We need the cover for the electronics on the left of a laboratory injector tower, 4,000 a year. The datum is the tower's vertical axis at bench height: x right, y rearward, z up.

- The frame's front face is at y = -11.5. It has screw holes at x = -52, z = 255 and 494, driven from behind.
- An indicator board hangs in the cover, its front face at y = -19.1, with holes at x = -42, z = 264.5 and 307.5. Three lights sit at z = 280.6, 286 and 291.4, and two buttons at 272.6 and 299.4. The buttons must not be pressed by accident.
- Leads loop out to x = -76.
- The column's flank runs from (-31.6, -29.5) to (-32.4, 21), steps out to (-35.3, 23) and runs on to (-35.9, 82).
- A rear cover continues yours from y = 82.3, with its outside at x = -85 and z from 241.3 to 509.2.

The cover encloses live 24 V boards, so it must not feed a flame.

The cover needs a closed front and left side, with the right and rear open to the column and the rear cover. PC-ABS V0 resists flame and moulds well, and 4,000 a year pays for the tool.

The walls are 2.5 mm. The left side ends at x = -85, which leaves about 6 mm beside the leads. The cavity draws to the front, so top, bottom and side all lean with that pull. The edges against the column run along the pull, and a wedge-shaped slide forms them. The cover stops 0.3 mm short of the flank.

Two 6 mm bosses reach back to the frame, with 2.3 mm pilot holes 13.5 mm deep for tapping screws, so no screw shows in front. Two 4.6 mm bosses carry the indicator board.

The lights get 3.6 mm openings, which leaves 1.8 mm between them. The buttons stay behind 4.2 mm bevelled holes, too small for a fingertip.

CAD program (FreeCAD, mm):

```python
"""Upper cover."""

import math

import FreeCAD as App
import Part
from FreeCAD import Vector

WALL = 2.5  # covers
DRAFT = 0.6  # mouldings, degrees
LEAN = math.tan(math.radians(DRAFT))
SEAM = 0.3  # between covers
ROOT_R = 1.2
SEAM_Y = 82  # where the front covers end
REAR_Y = 92
FLANK = [(-32.4, 21), (-35.3, 23), (-35.9, SEAM_Y)]  # left side of the column, with its step
HOUSING_Z0, HOUSING_Z1 = 242.5, 508  # upper cover, at its front corner
HOUSING_EDGE, HOUSING_CORNER, HOUSING_SIDE = (-32, -24), (-59.5, -30), (-84, 24.5)
HOUSING_R, HOUSING_X = 77, -85
LIGHT_X, LIGHT_Z, LIGHT_PITCH, LIGHT_D = -42, 286, 5.4, 3.6  # align, fault, ready
BUTTON_PITCH, BUTTON_D, BUTTON_BEVEL_Y = 26.8, 4.2, -25.6
HOUSING_SCREWS = [(-52, 255), (-52, 494)]  # x, z
LIP_Y = -11.52
LIGHT_BOARD_Y = -19.1  # its front face
LIGHT_HOLES = [(0, -21.5), (0, 21.5)]
PILOT_29 = 2.3
PILOT_22 = 1.7


def outline(points):
    """A face through points."""
    return Part.Face(Part.makePolygon(points + points[:1]))


def pins(y, d, centres, depth, taper=0):
    """Round pins from y to the front; with a taper they narrow on their way (widen, if negative)."""
    forward = Vector(0, -1, 0)
    bases = [Vector(x, y, z) for x, z in centres]
    if not taper:
        return [Part.makeCylinder(d / 2, depth, base, forward) for base in bases]
    end_r = d / 2 - depth * math.tan(math.radians(taper))
    return [Part.makeCone(d / 2, end_r, depth, base, forward) for base in bases]


def falling(z, y):
    """The height at y of a face that leans down toward the rear from z at the front corner."""
    return z - (y - HOUSING_CORNER[1]) * LEAN


def rising(z, y):
    return z + (y - HOUSING_CORNER[1]) * LEAN


def housing_plan(rear=SEAM_Y):
    (x0, y0), (x1, y1) = HOUSING_CORNER, HOUSING_EDGE
    z = HOUSING_Z0 - 5
    right_rear = Vector(-10, rear, z)
    right_front = Vector(-12, y1 + (-12 - x1) * (y1 - y0) / (x1 - x0), z)
    corner = Vector(x0, y0, z)
    flank = Vector(*HOUSING_SIDE, z)
    left_rear = Vector(HOUSING_X - (rear - SEAM_Y) * LEAN, rear, z)
    chord = flank - corner
    sagitta = HOUSING_R - math.sqrt(HOUSING_R**2 - (chord.Length / 2) ** 2)
    outward = Vector(-chord.y, chord.x, 0).normalize()
    middle = (corner + flank) * 0.5 + outward * sagitta
    return Part.Face(Part.Wire([
        Part.LineSegment(right_rear, right_front).toShape(),
        Part.LineSegment(right_front, corner).toShape(),
        Part.Arc(corner, middle, flank).toShape(),
        Part.LineSegment(flank, left_rear).toShape(),
        Part.LineSegment(left_rear, right_rear).toShape(),
    ]))


def housing_side(wall=0):
    x = HOUSING_X - 5
    return outline(
        [Vector(x, y, falling(HOUSING_Z0 + wall, y)) for y in (-40, 100)]
        + [Vector(x, y, rising(HOUSING_Z1 - wall, y)) for y in (100, -40)]
    )


def housing_corners(solid):
    """The crease at the front, and the rims round top and bottom."""
    rims = [
        e for e in solid.Edges
        if e.BoundBox.ZLength < 5 and e.CenterOfMass.y < SEAM_Y - 1 and e.CenterOfMass.x < -15
    ]
    uprights = [e for e in solid.Edges if e.BoundBox.ZLength > 100]
    return [min(uprights, key=lambda e: e.CenterOfMass.y), *rims]


def upper_cover_edge():
    """Seen from above: where it ends against the column."""
    return [
        (HOUSING_EDGE[0] + 16 * LEAN, -40),
        HOUSING_EDGE,
        *[(x - SEAM, y - SEAM / 2) for x, y in FLANK[:2]],
        (FLANK[2][0] - SEAM - LEAN, SEAM_Y + 1),
    ]


lights = [(LIGHT_X, LIGHT_Z + k * LIGHT_PITCH) for k in (-1, 0, 1)]
buttons = [(LIGHT_X, LIGHT_Z + k * BUTTON_PITCH / 2) for k in (-1, 1)]
board_screws = [(LIGHT_X + u, LIGHT_Z + v) for u, v in LIGHT_HOLES]
up = Vector(0, 0, HOUSING_Z1 - HOUSING_Z0 + 10)
across = Vector(100, 0, 0)

skin = housing_plan().extrude(up).common(housing_side().extrude(across))
skin = skin.makeFillet(1.5, housing_corners(skin))

room = housing_plan(REAR_Y).makeOffset2D(-WALL, 2).extrude(up)
room = room.common(housing_side(WALL).extrude(across))
room = room.makeFillet(ROOT_R, housing_corners(room))
room = room.cut(pins(LIP_Y, 6, HOUSING_SCREWS, 20, -DRAFT))  # bosses for the frame
room = room.cut(pins(LIGHT_BOARD_Y, 4.6, board_screws, 10, -DRAFT))  # bosses for the indicator board

cover = skin.cut(room)
column = [(0, SEAM_Y + 1), (0, -40), *upper_cover_edge()]
cover = cover.cut(outline([Vector(x, y, HOUSING_Z0 - 5) for x, y in column]).extrude(up))
cover = cover.cut(pins(-20, LIGHT_D, lights, 15))
cover = cover.cut(pins(-20, BUTTON_D, buttons, 15))
cover = cover.cut(pins(BUTTON_BEVEL_Y, BUTTON_D, buttons, 3, -35))  # the buttons' holes are bevelled
cover = cover.cut(pins(LIP_Y, PILOT_29, HOUSING_SCREWS, 13.5, DRAFT))
cover = cover.cut(pins(LIGHT_BOARD_Y, PILOT_22, board_screws, 5.6))

result = cover
Part.show(result)
```
